A lift truck must know when a pallet has reached its fork heels. This flap feels it.

- Datum: the flap's pivot, an 8 mm cross pin; plus is toward the pallet.
- Heel face: at +23 mm. The flap should meet the pallet about 25 mm before that.
- Pallet's end: 101 to 145 mm below the pivot on the floor, 111 to 155 when lifted.
- Bracket: 142 mm between its sides, with a 4 mm spacer on each side of the flap. Its flat back is at -42 mm and can serve as a stop both ways.
- Spring: 24 mm outside, 87 mm long when fitted, pushing out with 15 N, and 0.8 N more for each mm that it is pressed in, 110 mm below the pivot.
- Inductive sensor: 12 mm, facing sideways 68.5 mm right of the middle, at -4 mm and 120 mm below. It should see steel only after about 7 degrees of swing.
- The pallet then stops on the heels, not on the flap.
- 300 a year.

The flap works against 15 N of spring at rest and about 38 N with the pallet on the heels, so stiffness in handling matters more than strength. A 3 mm sheet of S235, laser cut and bent to a U, makes face, arms and stops in one piece. It is 133 mm wide, which fits between the spacers.

The face stands at +48 mm, 25 beyond the heels, and covers 90 to 145 mm below the pivot. It therefore meets the pallet's end both on the floor and lifted.

Each arm has two toes. The upper ones rest on the bracket's back and hold the flap out. The lower ones reach it after 18 degrees, when the pallet already stands on the heels.

At the sensor's height the arm's rear edge lies at +12 mm, clear of the sensor. Seven degrees of swing carry it back by 15 mm, almost to the sensor's middle. A 5 mm hole in the face takes a stud for the spring's seat. Tumbling removes the sharp edges.

The model, in FreeCAD:

```python
"""Pallet flap. About its pivot. The upper toes rest on the bracket's back; the lower ones meet it only after a pallet has met the heel.
The part's origin is the pivot, with +y toward the pallet; CRADLE_Y (the rear face of the bracket's back, which is CRADLE_T thick), FLAP_AT (the pivot) and FLAP_SPRING_Z count from the truck's own origin."""

import math
import FreeCAD as App
import Part
from FreeCAD import Vector

CRADLE_Y = 316
CRADLE_T = 4
FLAP_AT, FLAP_HALF, FLAP_T, FLAP_FACE, FLAP_SWING, FLAP_PIN = (362, 245), 66.5, 3, 45, 18, 8  # 25 proud of the heel, where a pallet has swung it 15 degrees, or 13 when lifted
FLAP_Z = (-145, -90, 40)  # from the pivot: both edges of the face, top of the arms
FLAP_SPRING_Z = 135


def both_ways(half):
    """The points of a right half, continued by their mirror image."""
    return [(-p[0], *p[1:]) for p in reversed(half)] + list(half)


def profile(plane, points):
    """A closed outline through (a, b) or (a, b, corner radius)."""
    corners, stops = [Vector(p[0], p[1], 0) for p in points], []
    for k, corner in enumerate(corners):
        r = points[k][2] if len(points[k]) > 2 else 0
        if not r:
            stops.append([corner])
            continue
        back = (corners[k - 1] - corner).normalize()
        ahead = (corners[(k + 1) % len(corners)] - corner).normalize()
        half = back.getAngle(ahead) / 2
        middle = (back + ahead).normalize()
        stops.append([corner + back * (r / math.tan(half)), corner + middle * (r / math.sin(half) - r), corner + ahead * (r / math.tan(half))])
    edges = []
    for before, stop in zip(stops[-1:] + stops, stops):
        if (stop[0] - before[-1]).Length > 1e-6:
            edges.append(Part.LineSegment(before[-1], stop[0]).toShape())
        if len(stop) == 3:
            edges.append(Part.Arc(*stop).toShape())
    face = Part.Face(Part.Wire(edges))
    face.Placement = plane
    return face


w, face, base, (z0, z1, top) = FLAP_HALF, FLAP_FACE + FLAP_T, CRADLE_Y + CRADLE_T - FLAP_AT[0], FLAP_Z
toe = (base + 60 * math.sin(math.radians(FLAP_SWING))) / math.cos(math.radians(FLAP_SWING))

# bent sheet
outside = both_ways([(w, face, 2 * FLAP_T), (w, base)])
inside = both_ways([(w - FLAP_T, face - FLAP_T, FLAP_T), (w - FLAP_T, base)])
level = App.Placement(Vector(0, 0, z0), App.Rotation())
sheet = profile(level, outside + inside[::-1]).extrude(Vector(0, 0, top - z0))

# side outline, in y and z
arm = [(face, z0), (12, z0), (12, -105, 6), (toe, -60), (toe, -52, 3), (-18, -42, 6), (-18, 15, 6), (base, 28), (base, top), (14, top, 8), (14, -60, 10), (34, z1, 4), (face, z1)]
side = App.Placement(Vector(-w, 0, 0), App.Rotation(Vector(1, 1, 1), 120))
p = sheet.common(profile(side, arm).extrude(Vector(2 * w, 0, 0)))

pin = Part.makeCylinder((FLAP_PIN + 0.3) / 2, 2 * w + 2, Vector(-w - 1, 0, 0), Vector(1, 0, 0))
stud = Part.makeCylinder(5 / 2, FLAP_T + 2, Vector(0, FLAP_FACE - 1, FLAP_SPRING_Z - FLAP_AT[1]), Vector(0, 1, 0))  # flush-head clinch stud
p = p.cut(pin).cut(stud)

result = p.removeSplitter()
Part.show(result)
```
